- Spindle of an optical encoder on the rear end of a motor shaft; turns at up to 3,000 rpm.
- Datum: the shaft's shoulder, z rearward, mm.
- Shaft stub: 7.98 diameter, 9 long, with an M4 thread in its end. An M4 × 12 cap screw pulls the hub on.
- Two bearings 12 × 21 × 5, from z = 4.5 to 15.5, with a spring between that pushes them 1 apart. Inner rings are 14.9 across outside; the spindle may not touch the outer rings.
- Ring magnet 24 × 15 × 1.8, front at z = 17.
- Glass code disc 26 across, 11.4 bore, 1 thick, front at z = 19; it is nudged true before its adhesive cures.
- A fixed board begins at z = 22.
- 20,000 yearly.

The code disc's face can only run as true as its seat, so order of machining matters most. The hub is turned from stainless 303, its bearing seat is ground, and the disc's seat is then turned while held on that ground seat. The steel is close to non-magnetic and leaves the ring magnet's field alone.

- The 12 seat ends at a 14.5 shoulder, just under the inner ring's 14.9. A groove at the other end takes a snap ring, so the spring's push stays inside the hub.
- A 19 flange backs the magnet on its 15 seat.
- The disc's seat is 11, which leaves 0.2 all round to centre it.
- The 8 bore is 9.5 deep, longer than the stub, so the hub seats on the shaft's shoulder.
- The screw's head is sunk in a 7.5 recess, and the hub ends at z = 21, 1 short of the board.

CAD program (build123d, mm):

```python
"""Encoder hub."""

from build123d import *

K5_OVER = 0.006
LEAD = 0.5
CLEAR = {2: 2.4, 2.5: 2.9, 3: 3.4, 4: 4.5, 5: 5.5}
SMALL_BEARING = (12, 21, 5, 14.9)
HUB_RING_D = 11.5
HUB_GROOVE_W = 1.1
SMALL_SPRING_ROOM = 1
STUB_D = 8
STUB_Z = 106
STUB_THREAD = 4
ENCODER_Z = 108.5
ENCODER_WALL = 2
PAIR_L = 2 * SMALL_BEARING[2] + SMALL_SPRING_ROOM
HUB_SEAT_L = ENCODER_Z + ENCODER_WALL + PAIR_L - STUB_Z
HUB_STEPS = ((14.5, 0.6), (19, 0.9), (15, 2), (11, 2))  # shoulder, flange, magnet seat and disc seat: diameter, length
HUB_L = HUB_SEAT_L + sum(l for _, l in HUB_STEPS)
HUB_BORE_L = 9.5
HUB_SCREW_AT = 14
HUB_HEAD_D = 7.5


def outline(corners):
    """A face through corners (x, y) or (x, y, radius)."""
    with BuildSketch(mode=Mode.PRIVATE) as sketch:
        with BuildLine():
            radii = [c[2] if len(c) > 2 else 0 for c in corners]
            if any(radii):
                FilletPolyline(*[c[:2] for c in corners], radius=radii, close=True)
            else:
                Polyline(*corners, close=True)
        make_face()
    face = sketch.face()
    return face if face.normal_at().Z > 0 else -face


def oblong(x0, x1, y0, y1, r=0.0):
    return [(x0, y0, r), (x1, y0, r), (x1, y1, r), (x0, y1, r)]


def section(corners):
    """A half section (radius, z), ready to revolve about Z."""
    return Plane.XZ * outline(corners)


def stepped(steps, start):
    """Half section of steps (diameter, z of its end, lead-in at its start, lead-in at its end); the lead-in at the start may be (radial, axial)."""
    points = []
    for d, end, first, last in steps:
        radial, axial = first if isinstance(first, tuple) else (first, first)
        points += [(d / 2 - radial, start), (d / 2, start + axial)] if first else [(d / 2, start)]
        points += [(d / 2, end - last), (d / 2 - last, end)] if last else [(d / 2, end)]
        start = end
    return points


HUB_ENDS = [HUB_SEAT_L + sum(l for _, l in HUB_STEPS[:k + 1]) for k in range(len(HUB_STEPS))]
HUB_PROFILE = stepped([(SMALL_BEARING[0] + K5_OVER, HUB_SEAT_L, LEAD, 0), *[(d, end, 0, 0.3 * (k > 1)) for k, ((d, _), end) in enumerate(zip(HUB_STEPS, HUB_ENDS))]], 0)
HUB_GROOVE_AT, HUB_RELIEF_AT = HUB_SEAT_L - PAIR_L - HUB_GROOVE_W, HUB_SEAT_L - HUB_GROOVE_W

with BuildPart() as part:
    revolve(section([(0, 0), *HUB_PROFILE, (0, HUB_L)]), Axis.Z)
    for z in (HUB_GROOVE_AT, HUB_RELIEF_AT):
        revolve(section(oblong(HUB_RING_D / 2, SMALL_BEARING[0], z, z + HUB_GROOVE_W)), Axis.Z, mode=Mode.SUBTRACT)
    revolve(section([(0, 0), (STUB_D / 2 + LEAD, 0), (STUB_D / 2, LEAD), (STUB_D / 2, HUB_BORE_L), (CLEAR[STUB_THREAD] / 2, HUB_BORE_L), (CLEAR[STUB_THREAD] / 2, HUB_SCREW_AT),
                     (HUB_HEAD_D / 2, HUB_SCREW_AT), (HUB_HEAD_D / 2, HUB_L), (0, HUB_L)]), Axis.Z, mode=Mode.SUBTRACT)

result = part.part
```
